The right front lamp of a slow outdoor robot needs a cover that spreads the light of an LED strip and takes knocks at the machine's corner. One per machine, 300 a year.

Datum: floor, centreline, and a cross plane 40 mm ahead of the front axle (x, positive aft). The lamp's middle is 396 mm up. There the painted body runs through these points, as x and distance to the right: (−189, 315), (−118, 389) and (15, 427). It leans about 10° from upright at the front end and 2° at the rear.

The LED strip lies on the body between the outer two points. It is 20 mm high, about 227 mm long in a straight line between its round ends (236 mm along the body), 1 mm thick, and sticky on both faces. A dark trim strip of the same visual band ends 310 mm from the centreline and must not be touched. Rain, sun and washing are normal.

The body bows about 30 mm out of a straight line over the lamp's length, so a flat strip would not lie down. The lens is formed to follow the skin at a constant 1 mm, which is the LED strip's thickness. It then rests on the strip's sticky face over its whole length.

I use white polycarbonate, 2 mm thick, in a UV-stabilised grade, because plain sheet yellows and turns brittle in the sun. It takes knocks better than acrylic, and its colour softens the separate LEDs. But the lens lies right on them, with only its own 2 mm to spread the light, so a common strip with LEDs 8 to 17 mm apart would show as dots. For an even band, the strip must have its LEDs about 3 mm apart or closer, as chip-on-board strips do. Vacuum forming copies the double curve with a cheap tool, and a router trims the outline.

The lens is 26 mm high and about 233 mm long in a straight line between its round ends (243 mm along the body). It covers the strip by 3 mm all round and hides its edge. It starts 315 mm from the centreline, which leaves 5 mm to the dark trim. Its outer face stands only 3 mm off the body, so little can catch on it.

The part in CadQuery (millimetres):

```python
"""White lens right."""

import math
from functools import cache
import cadquery as cq

HALF_WIDTH, TUMBLE = 440, 9000  # at the waist; the sides lean in and would meet this far above it
WAIST_Z = 494
HUB_Z = 400
HOOD = [
    (340, -241, 400, 4.1, 2.9, 45.5, 48.7, 51.4),
    (344, -222, 531, 4.5, 2.9, 45.0, 48.2, 51.2),
    (352, -187, 663, 4.9, 2.9, 43.7, 47.4, 50.9),
    (366, -136, 807, 5.3, 2.9, 42.5, 45.7, 50.4),
    (390, -49, 962, 5.7, 3.0, 40.4, 43.9, 49.3),
    (430, 127, 1080, 6.1, 3.2, 37.4, 43.1, 47.2),
    (520, 391, 1065, 6.5, 3.6, 38.9, 43.2, 47.8),
    (680, 648, 1011, 6.8, 4.1, 42.1, 45.3, 49.3),
    (900, 900, 964, 7.3, 4.8, 44.3, 47.5, 51.8),
    (1130, 1130, 933, 7.7, 5.6, 45.8, 49.7, 54.9),
    (1360, 1360, 941, 8.2, 6.5, 46.4, 52.0, 58.9),
]
BLEND = 3.5  # a crease is rounded over this length to each side
NOSE_SEAM_X = 347
DRAFT = 0.021  # of the lower nose's sides
CREASE_Z = 285  # under it the nose steps back
LAMP_Z, LAMP_HEIGHT, LENS, LENS_GAP = 396, 26, 2, 1
STRIP_HALF = 310
WHITE_END_X = 15


def solve(f, low, high):
    """Where f changes its sign between low and high."""
    rising = f(high) > f(low)
    for _ in range(32):
        middle = (low + high) / 2
        low, high = (low, middle) if (f(middle) > 0) == rising else (middle, high)
    return (low + high) / 2


def ease(t):
    return math.sin(math.pi / 2 * min(max(t, 0), 1)) ** 2


@cache
def hood_row(s):
    """The row at s, from 0 at the nose to 10 at the tail, on a cubic B-spline of the rows."""
    rows = [[2 * a - b for a, b in zip(HOOD[0], HOOD[1])], *HOOD, [2 * a - b for a, b in zip(HOOD[-1], HOOD[-2])]]
    k = min(max(int(s), 0), len(HOOD) - 2)
    t = s - k
    weights = ((1 - t) ** 3, 3 * t ** 3 - 6 * t * t + 4, -3 * t ** 3 + 3 * t * t + 3 * t + 1, t ** 3)
    return [sum(w * v for w, v in zip(weights, column)) / 6 for column in zip(*rows[k:k + 4])]


def hood_surface(s, angle):
    hub, crest_x, crest_z, full_up, full_across = hood_row(s)[:5]
    up, across, r = math.cos(math.radians(angle)), math.sin(math.radians(angle)), 1
    for _ in range(8):
        a, b = (r * up) ** full_up, abs(r * across) ** full_across
        r -= r * (a + b - 1) / (full_up * a + full_across * b)
    x, z = hub + (crest_x - hub) * r * up, HUB_Z + (crest_z - HUB_Z) * r * up
    return cq.Vector(x, -HALF_WIDTH * r * across * (1 - (z - WAIST_Z) / TUMBLE), z)


def hood_normal(s, angle):
    along = hood_surface(s + 0.001, angle) - hood_surface(s - 0.001, angle)
    return along.cross(hood_surface(s, angle - 0.01) - hood_surface(s, angle + 0.01)).normalized()


def curve(points):
    return cq.Edge.makeSpline(points, parameters=list(range(len(points))))


@cache
def waist():
    """The left half of the waist in plan, from the nose back: each point with its outward normal."""
    half = []
    for angle in range(0, 77, 4):
        s = solve(lambda s: hood_surface(s, angle).z - WAIST_Z, 0, 6)
        point, normal = hood_surface(s, angle), hood_normal(s, angle)
        half.append((cq.Vector(point.x, point.y, 0), cq.Vector(normal.x, normal.y, 0).normalized()))
    end_x = half[-1][0].x
    return half + [(cq.Vector(x, -HALF_WIDTH, 0), cq.Vector(0, -1, 0)) for x in (end_x + 70, end_x + 150)]


@cache
def bumper_plan():
    """The waist, drawn in ahead of the seam so that the lower nose comes off its tool"""
    return [
        (p + cq.Vector(0, DRAFT * min(NOSE_SEAM_X - p.x, 280) * ease((p.x + 160) / 220), 0), n)
        for p, n in waist()
    ]


def waist_station(x=None, y=None):
    """The waist's point and normal at x along the left side, or at y across the nose."""
    plan = curve([p for p, _ in bumper_plan()])
    t = solve(lambda t: plan.positionAt(t).x - x if y is None else plan.positionAt(t).y + abs(y), 0, 1)
    point, tangent = plan.positionAt(t), plan.tangentAt(t)
    return point, cq.Vector(tangent.y, -tangent.x, 0)


def flare(z):
    """How far the lower sides stand outside the waist at height z."""
    return 3 + (422 - z) / 60


def bumper_wall(point, normal):
    """Top and bottom (out, z) of the lower body's wall; the nose stands further out than the sides."""
    nose = ease(-normal.x / 0.85)
    crease = CREASE_Z - 45 * (min(max(point.x + 160, 0), 420) / 255) ** 2
    return (flare(422) + 12 * nose, 422), (flare(crease) + 34 * nose, crease)


def bumper_point(point, normal, z):
    (a, high), (b, low) = bumper_wall(point, normal)
    return point + normal * (a + (b - a) * (high - z) / (high - low)) + cq.Vector(0, 0, z)


def bumper_place(z, x=None, y=None):
    """A place on the lower body, at x along the left side or at y across the nose."""
    point, normal = waist_station(x, y)
    for _ in range(3):
        miss = bumper_point(point, normal, z)
        if y is None:
            point, normal = waist_station(x=point.x + x - miss.x)
        else:
            point, normal = waist_station(y=abs(point.y) + y - abs(miss.y))
    return bumper_point(point, normal, z)


def across(half):
    """A left half that starts on the centre line, completed by its mirror image."""
    return [cq.Vector(p.x, -p.y, p.z) for p in half[:0:-1]] + half


def nose_wall(gap):
    """The wall of the nose between its rounded creases, moved out by gap."""
    top, bottom = [], []
    for p, n in bumper_plan():
        (a, high), (b, low) = bumper_wall(p, n)
        length = math.hypot(b - a, high - low)
        way_out, way_z = (b - a) / length, (low - high) / length
        for ring, out, z, blend in ((top, a, high, BLEND), (bottom, b, low, -BLEND)):
            out += blend * way_out - gap * way_z
            z += blend * way_z + gap * way_out
            ring.append(p + n * out + cq.Vector(0, 0, z))
    return cq.Face.makeRuledSurface(curve(across(top)), curve(across(bottom)))


def lamp_view(first, last):
    """The upright plane through a lamp's two ends, and the lamp's length on it."""
    along = last - first
    return cq.Plane((first + last) * 0.5, along, along.cross(cq.Vector(0, 0, 1))), along.Length


def make_white_lens_left():
    """The layer between two heights over the skin, inside a round-ended bar."""
    view, length = lamp_view(bumper_place(LAMP_Z, y=STRIP_HALF + 5), bumper_place(LAMP_Z, x=WHITE_END_X))
    bar = cq.Workplane(view).workplane(offset=-110).slot2D(length, LAMP_HEIGHT).extrude(220)
    pieces = bar.val().split(nose_wall(LENS_GAP), nose_wall(LENS_GAP + LENS))
    # the lens is the thin slice between the two skins
    return cq.Workplane(obj=min(pieces.Solids(), key=lambda s: s.Volume()))


result = make_white_lens_left().mirror("XZ")
```
